Twelve shafts a year, for the upright shoulder joint of an assembly arm. Count depth downward from the face on which the reducer's cup sits. The cup has a 26 mm bore, eight M5 screws on Ø40, and two Ø5 dowels on the same circle. A taper roller bearing, 40 x 68 x 19, lies at 52.2 to 71.2 mm and locates the shaft; its inner ring is pressed on. The shaft is then lowered through an aluminium link, from 126 to 323 mm, bored Ø40 at 126 to 184 and 216 to 273 mm and relieved to Ø50 elsewhere, which it drives through two keys, 12 x 8 x 50, centred at 156 and 245 mm. A second, like bearing goes on from below at 342 to 361 mm, and a nut M36 x 1.5, 38 mm long, draws the stack together. Torque is 50 N m at peak, 150 N m if the arm hits its end stop, in both directions.

The shaft has to carry reversing torque past keyways and still be assembled from above. 42CrMo4 is strong enough for short threads beside the dowels, and at 150 N m the Ø40 section sees only about 12 MPa before the keyways' effect. Diameter is therefore set by bearings and stiffness.

It is turned, keywayed and ground. A Ø52 collar carries the cup above and locates the upper bearing below, and a 4 mm spigot centres the cup. The upper bearing's seat is Ø40.03, for a press fit. From there to the thread it is Ø39.97, so the shaft slides through the link and the lower bearing slides on; a short cone above the thread leads it in. Two keyways in line, 5 mm deep, share the torque: 7.5 kN over 2 × 38 × 3 mm is 33 MPa on the aluminium. The dowels stand midway between cup screws and take 3.75 kN each even without friction.

The model, in CadQuery:

```python
"""Shoulder shaft, upright as fitted: z points up, and the cup's face, from which the brief counts depth downward, lies at z = 224.2."""

import cadquery as cq

LEAD_IN = 0.5
SLIP = 0.03
REAMING = 0.2
PITCH = {3: 0.5, 4: 0.7, 5: 0.8, 6: 1, 8: 1.25, 10: 1.5, 12: 1.75}
CONE_FIT, DOWEL_FIT = 0.03, 0.02  # n6 on the shafts; undersize reamers for pressed pins
CUP_TAP_DEPTH = 12

top = 255  # top of the bell
ring_sunk = 7  # how far the ring gear sinks into the bell
cup_l = 23.8  # from the ring gear's seat to the cup's output face
boss_bore = 26
boss_pcd = 40
dowel = (5, 16, 9.5)  # the cup's two dowels: diameter, length, and how deep they sit in the shaft
screw = 5
shaft_d = 40
collar_d = 52
bearing_t = 19
seat = 153  # back of the upper outer ring
key = (12, 8, 50, 5)  # width, height, length, depth in the shaft
key_z = (68, -21)
lug_top = -107
thread = 36

DUST_SEAL_W = 5
CAGE_ROOM = 4
LUG_LEDGE = 2
LUG_LIP = LUG_LEDGE + DUST_SEAL_W + CAGE_ROOM  # above each lower bearing a dust seal lies under a ledge
CUP_SCREWS = 8
CUP_DOWELS = 2
SHAFT_SPIGOT = 4
THREAD_L = 38
THREAD_RELIEF = 4

ring_seat = top - ring_sunk
cup_low = ring_seat - cup_l
dowel_seat = (dowel[0] - DOWEL_FIT, dowel[2])
lower_seat = lug_top - LUG_LIP
stub_top = lower_seat - bearing_t


def revolved(points):
    """A solid of revolution about z through (radius, z) points."""
    return cq.Workplane("XZ").polyline(points).close().revolve(360, (0, 0, 0), (0, 1, 0))


def drilled_depth(d, depth):
    """How deep the tap drill goes under a thread of that depth."""
    return depth + 2 * PITCH[d]


def tapped(d, depth):
    """A blind tapped hole under z = 0: the thread, the rest of the drilled hole, and the drill's point."""
    core, deep = (d - PITCH[d]) / 2, drilled_depth(d, depth)
    return revolved([(0, 0), (d / 2, 0), (d / 2, -depth), (core, -depth), (core, -deep), (0, -deep - 0.36 * core)])


def reamed(d, depth):
    """A blind reamed hole under z = 0, drilled a little deeper."""
    core = (round(d) - REAMING) / 2
    return revolved([(0, 0), (d / 2, 0), (d / 2, -depth), (core, -depth), (core, -depth - 1), (0, -depth - 1 - 0.36 * core)])


def holes(hole, count, start=0.0):
    """Copies of a hole on the cup's bolt circle."""
    return (
        cq.Workplane("XY", origin=(0, 0, cup_low))
        .polarArray(boss_pcd / 2, start, 360, count)
        .eachpoint(lambda place: hole.val().moved(place), useLocalCoordinates=True)
    )


def shaft_outline():
    """Spigot for the cup, collar, upper bearing's seat, a sliding fit for hub and lower bearing with a cone that leads into them, and the thread."""
    spigot, collar = boss_bore / 2 - 0.01, collar_d / 2
    seat_r, slip, thread_r = (shaft_d + CONE_FIT) / 2, (shaft_d - SLIP) / 2, thread / 2
    tip, neck, end, root = cup_low + SHAFT_SPIGOT, stub_top + 1, stub_top - THREAD_L, thread / 2 - 1.2
    return [
        (0, end), (root, end), (thread_r, end + 1.2), (thread_r, neck - THREAD_RELIEF),
        (root, neck - THREAD_RELIEF), (root, neck), (thread_r, neck), (slip, neck + slip - thread_r),
        (slip, seat - 2), (seat_r, seat - 1), (seat_r, seat + bearing_t), (collar, seat + bearing_t),
        (collar, cup_low), (spigot, cup_low), (spigot, tip - LEAD_IN), (spigot - LEAD_IN, tip), (0, tip),
    ]


width, _, length, depth = key
keyways = (
    cq.Workplane(cq.Plane(origin=(shaft_d / 2 - depth, 0, 0), xDir=(0, 0, 1), normal=(1, 0, 0)))
    .pushPoints([(z, 0) for z in key_z])
    .slot2D(length, width)
    .extrude(depth)
)

shaft = (
    revolved(shaft_outline())
    .cut(keyways)
    .cut(holes(tapped(screw, CUP_TAP_DEPTH), CUP_SCREWS))
    # Midway between two of the cup's screws, on their circle.
    .cut(holes(reamed(*dowel_seat), CUP_DOWELS, 180 / CUP_SCREWS))
)

result = shaft
```
